We need one housing for a sealed 30 x 62 x 16 mm ball bearing, used in nine places on a rail machine.

Eight sit in 6 mm steel walls and hold wheel axles. Some of these have a 1.5 mm shim under the housing. The ninth sits in a 12 mm plate and steadies a pinion shaft; there, neither housing nor bearing may stand out beyond the plate's far face.

From the bore's axis, every wall has a 72 mm hole and four M6 threads on a 43 mm radius. The bearing goes in from the wall's side and must be stopped toward the outside. Its outer ring is pressed. The inner ring, about 40 mm across, and the shaft must turn freely.

The worst radial load is 7.6 kN in a 6 mm wall, from a 12 kN wheel, and 8.5 kN in the 12 mm plate, at the pinion's peak thrust of 6 kN. 540 a year.

The 6 mm wall is too thin to hold a 16 mm bearing, so the housing brings its own pocket and uses the wall only to locate it.

It is turned from S355: a 100 mm flange, 7 mm thick, and a 71.95 mm spigot, 12 mm long. The spigot fits the 72 mm hole, so the wall takes the radial load at 7,600 / (72 x 6) = 18 MPa, the plate at 8,500 / (72 x 12) = 10 MPa, and the screws only clamp.

The pocket is 61.98 mm, a light press. It starts behind a 3 mm lip with a 55 mm opening, which stops the outer ring and clears the inner one. Flange and spigot together are 19 mm: lip plus bearing. In the 12 mm plate both therefore end flush.

Four 6.6 mm holes take the M6 screws. The flange is just wide enough for their hexagon heads.

The part in OpenSCAD (millimetres):

```openscad
// Bearing housing.

$fn = 192;

LEAD_IN = 0.5;
CLEAR = 6.6;  // M6
BEARING_D = 62;
BEARING_W = 16;
BEARING_LIP = [55, 3];
BEARING_POCKET = BEARING_D - 0.02;
HOUSING_HOLE = 72;
HOUSING_SCREW_R = 43;
HOUSING_FLANGE = 7;
HOUSING_D = 100;
SPIGOT_D = HOUSING_HOLE - 0.05;
SPIGOT_LENGTH = 12;

eps = 0.01;

// (radius, z) along a row of steps, with a lead-in on each edge that stands out.
module contour() {
    flange = HOUSING_D / 2;
    spigot = SPIGOT_D / 2;
    lip = BEARING_LIP[0] / 2;
    pocket = BEARING_POCKET / 2;
    floor_z = BEARING_LIP[1];
    outer_top = HOUSING_FLANGE + SPIGOT_LENGTH;
    inner_top = floor_z + BEARING_W;

    polygon([
        // flange
        [flange - LEAD_IN, 0],
        [flange, LEAD_IN],
        [flange, HOUSING_FLANGE - LEAD_IN],
        [flange - LEAD_IN, HOUSING_FLANGE],
        // spigot
        [spigot, HOUSING_FLANGE],
        [spigot, outer_top - LEAD_IN],
        [spigot - LEAD_IN, outer_top],
        // bearing pocket
        [pocket + LEAD_IN, inner_top],
        [pocket, inner_top - LEAD_IN],
        [pocket, floor_z],
        // bearing lip
        [lip + LEAD_IN, floor_z],
        [lip, floor_z - LEAD_IN],
        [lip, LEAD_IN],
        [lip + LEAD_IN, 0]
    ]);
}

difference() {
    rotate_extrude() contour();

    for (a = [45 : 90 : 315])
        rotate([0, 0, a])
            translate([HOUSING_SCREW_R, 0, -eps])
                cylinder(d = CLEAR, h = HOUSING_FLANGE + 2 * eps);
}
```
